An idler gear turns on a fixed stud that stands on a 10 mm steel deck. Heights count from the deck's top.

The gear, with 30 teeth of module 2, occupies 6 to 22. Its pressed-in bronze bush is 20 mm in the bore and 16 long. It needs 0.2 mm of end play and must lift off upward for service. The deck has a bored 10 mm hole, which sets the gear's centre distances of 60 and 80 mm.

Driver and driven gear sit at right angles round the idler, and with this direction of turning their forces add up. In a jam the driver has 85 N m at 30 mm radius, or 2,830 N. The stud then takes 2,830 × (1 + tan 20°) × √2 = 5.5 kN sideways, at height 14. Normal speed is 69.5 rpm, in grease.

Below the deck a fixed flange comes within 9 mm of the stud's axis. We need 120 a year.

The side load tries to tip the stud off the deck: 5.5 kN × 14 mm = 77 N m. A wide foot resists that best, so I turn the stud from C45 hexagon bar 27 mm across flats. The hexagon stays as a 6 mm collar, which carries the gear at its height and takes a spanner. The stud would tip over the collar's edge if the nut pulled with less than 77/0.0132 = 5.8 kN, or 192 MPa in the thread's 6.2 mm relief. So the nut is tightened with 11 N m, which gives about 7 kN, or 232 MPa. In a jam the collar's far side still lifts a little: to hold it down altogether would take 77/0.0038 = 20 kN, or 670 MPa, and C45 yields at about 340.

The thread is M8, because its 16 mm washer just clears the flange under the deck. The washer of an M10 would not.

A 9.98 mm pilot centres the stud. It ends 0.5 mm inside the deck, so the nut clamps the deck and not the pilot.

The journal is 19.95 mm, induction hardened, and ground in one holding with the pilot so that both share an axis. The undercut at the journal's foot leaves the bush 13.5 mm to bear on, so it sees 5,500 / (20 × 13.5) = 20 MPa at worst. A circlip groove at 22.2 mm gives the end play and lets the gear off.

CAD program (build123d, mm):

```python
"""Idler stud."""

from collections import namedtuple
from math import radians, tan
from build123d import *

SLIP = 0.02  # off the shaft, for a keyed or located seat
RUN = 0.05  # off the shaft, for a running fit
END_PLAY = 0.2
Thread = namedtuple("Thread", "d pitch lead relief width")
M8 = Thread(8, 1.25, 0.9, 6.2, 2)
Circlip = namedtuple("Circlip", "groove width thickness back")
CIRCLIPS = {17: Circlip(16.2, 1.1, 1, 21), 18: Circlip(17, 1.3, 1.2, 21.5), 20: Circlip(19, 1.3, 1.2, 23.5), 22: Circlip(21, 1.3, 1.2, 26.5),
            25: Circlip(23.9, 1.3, 1.2, 30), 32: Circlip(30.3, 1.6, 1.5, 38), 50: Circlip(47, 2.15, 2, 57)}
CIRCLIP_END = 4
UNDERCUT_W, UNDERCUT_DEPTH = 2.5, 0.3
UNDERCUT_R, UNDERCUT_ANGLE = 0.6, 15
UNDERCUT_RAMP = UNDERCUT_DEPTH / tan(radians(UNDERCUT_ANGLE))
LOW_SHOULDER = 0.8  # a lower shoulder has none
GEAR_DECK_TOP, GEAR_DECK_T = 226, 10
FACE_W = 16
CORE_GEAR_Z = 232
IDLER_FLATS, IDLER_THREAD = 27, 10
IDLER_PILOT, PILOT_SHORT = 10, 0.5  # a pilot ends inside its deck
JOURNAL = 20
IDLER_SEATS = (JOURNAL - RUN, IDLER_PILOT - SLIP)


def stepped(start, *steps, edge=0.5, zero=0, ground=()):
    """Half section of a turned body: each step is a diameter, the height at which it ends and, on a thread or seat, its lead-in.
    Outside corners are chamfered, and the ground diameters are undercut at their shoulders."""
    points, roots, radii = [(0, start)], [], [0, *(step[0] / 2 for step in steps), 0]
    for k, (d, end, *lead) in enumerate(steps):
        r = d / 2
        for z, inward, beside in ((start, 1, radii[k]), (end, -1, radii[k + 2])):
            if d in ground and beside - r > LOW_SHOULDER:
                corner = [(r - UNDERCUT_DEPTH, z), (r - UNDERCUT_DEPTH, z + inward * (UNDERCUT_W - UNDERCUT_RAMP)), (r, z + inward * UNDERCUT_W)]
                roots.append((r - UNDERCUT_DEPTH, z - zero, 0))
            else:
                size = max(min(*lead, r - beside), 0) if lead else edge * (r - beside > 4 * edge)
                corner = [(r - size, z), (r, z + inward * size)]
            points += corner[::inward]
        start = end
    with BuildSketch(Plane.XZ) as section:
        Polygon(*dict.fromkeys((round(r, 4), z - zero) for r, z in points + [(0, start)]), align=None)
        for root in roots:
            fillet(section.vertices().sort_by_distance(root)[0], UNDERCUT_R)
    return section.sketch


def thread_below(size, shoulder):
    """The steps of a thread and its relief under a shoulder."""
    return (size.d, shoulder - size.width, size.lead), (size.relief, shoulder)


def groove_above(shaft, z):
    return (CIRCLIPS[shaft].groove, z + CIRCLIPS[shaft].width), (shaft - RUN, z + CIRCLIP_END)


def hexagon(flats, z=0):
    with BuildSketch(Plane.XY.offset(z)) as sketch:
        RegularPolygon(flats / 2, 6, major_radius=False)
    return sketch.sketch


def hex_body(flats, height):
    """A length of hexagon bar with its corners turned off."""
    with BuildPart() as body:
        extrude(hexagon(flats), height)
        revolve(stepped(0, (1.2 * flats, height, 0.11 * flats)), mode=Mode.INTERSECT)
    return body.part


collar = CORE_GEAR_Z - GEAR_DECK_TOP
clip = collar + FACE_W + END_PLAY
with BuildPart() as stud:
    revolve(stepped(-GEAR_DECK_T - IDLER_THREAD, *thread_below(M8, PILOT_SHORT - GEAR_DECK_T), (IDLER_PILOT - SLIP, 0, 0.5), (IDLER_FLATS - 1, collar),
                    (JOURNAL - RUN, clip), *groove_above(JOURNAL, clip), ground=IDLER_SEATS))
    add(hex_body(IDLER_FLATS, collar))

result = stud.part
```
